- Floor of a drawer that carries two batteries and slides out of a vehicle.
- Batteries: 175 x 394 x 190 mm and 29 kg each, side by side, with 3 mm of foam all round.
- Datum: the middle of the pair; the tray's underside.
- Runners carry the tray from 143 to 182 mm either side of the middle line, and their lips are 364 mm apart.
- The end wall's opening is 366 mm wide.
- The drawer's steel front stands 270 mm from the middle. Wiring needs the last 65 mm before it, and a separate cross plate holds the batteries back on that side.
- At both ends the batteries' tie rods are anchored 209.5 mm from the middle.
- Jolts to twice the weight. 200 a year.

Two batteries and their foam need 356 mm inside. With 3 mm walls the tray becomes 362 mm wide, which leaves 1 mm to each runner lip and 2 mm to the opening.

It is one piece of S235, laser-cut and folded. The two sides and the inner end turn up by 30 mm, enough to hold the batteries' feet. The end toward the drawer's front stays open, and there the floor runs on to 270 mm, so tray and front can be welded together and the wiring has its space. The sides stop 7.5 mm short of the inner end, so the bends don't collide.

The floor spans 287 mm between the runners. Two batteries bend it with 16 N m. Counting only the 394 mm under them, that is 26 MPa, or 52 in a jolt, and it sags by less than 1 mm.

The inner end wall also gives one tie rod's anchor its seat.

The part in build123d (millimetres):

```python
"""Battery tray."""

from itertools import pairwise
from build123d import *

FRAME_T = 3.04
FRAME_R = 3.5
BULKHEAD_Y = 730  # half the frame's length
BATTERY = (175, 394, 190)
BATTERY_Y = 460
LINER_T = 3
TRAY_H = 30
TRAY_X, TRAY_Y = BATTERY[0] + LINER_T + FRAME_T, BATTERY[1] / 2 + LINER_T + FRAME_T
FRONT = (0, -1, 0)


def folded(line, t, radius, plane):
    """Section of a folded sheet that lies to the left of line; radius is the inside radius of all bends, or a list with one for each."""
    points = [Vector(p) for p in line]
    ways = [(b - a).normalized() for a, b in pairwise(points)]
    lefts = [Vector(-way.Y, way.X) for way in ways]
    shifts = [lefts[0], *((a + b) / (1 + a.dot(b)) for a, b in pairwise(lefts)), lefts[-1]]
    others = [p + shift * t for p, shift in zip(points, shifts)]
    radii = radius if isinstance(radius, list) else [radius] * len(line)
    with BuildSketch() as strip:
        Polygon(*points, *others[::-1], align=None)
        for k, r in zip(range(1, len(line) - 1), radii):
            inner, outer = (others[k], points[k]) if ways[k - 1].cross(ways[k]).Z > 0 else (points[k], others[k])
            fillet(strip.vertices().sort_by_distance(inner)[0], r)
            fillet(strip.vertices().sort_by_distance(outer)[0], r + t)
    return plane * strip.sketch


bend, end = FRAME_T + FRAME_R + 1, BULKHEAD_Y - BATTERY_Y
with BuildPart() as tray:
    extrude(folded([(-TRAY_X, TRAY_H), (-TRAY_X, 0), (TRAY_X, 0), (TRAY_X, TRAY_H)], FRAME_T, FRAME_R, Plane.XZ.offset(-end)), end + TRAY_Y - bend, dir=FRONT)
    extrude(folded([(-TRAY_Y, TRAY_H), (-TRAY_Y, 0), (0, 0)], FRAME_T, FRAME_R, Plane.YZ), TRAY_X - bend, both=True)

result = tray.part
```
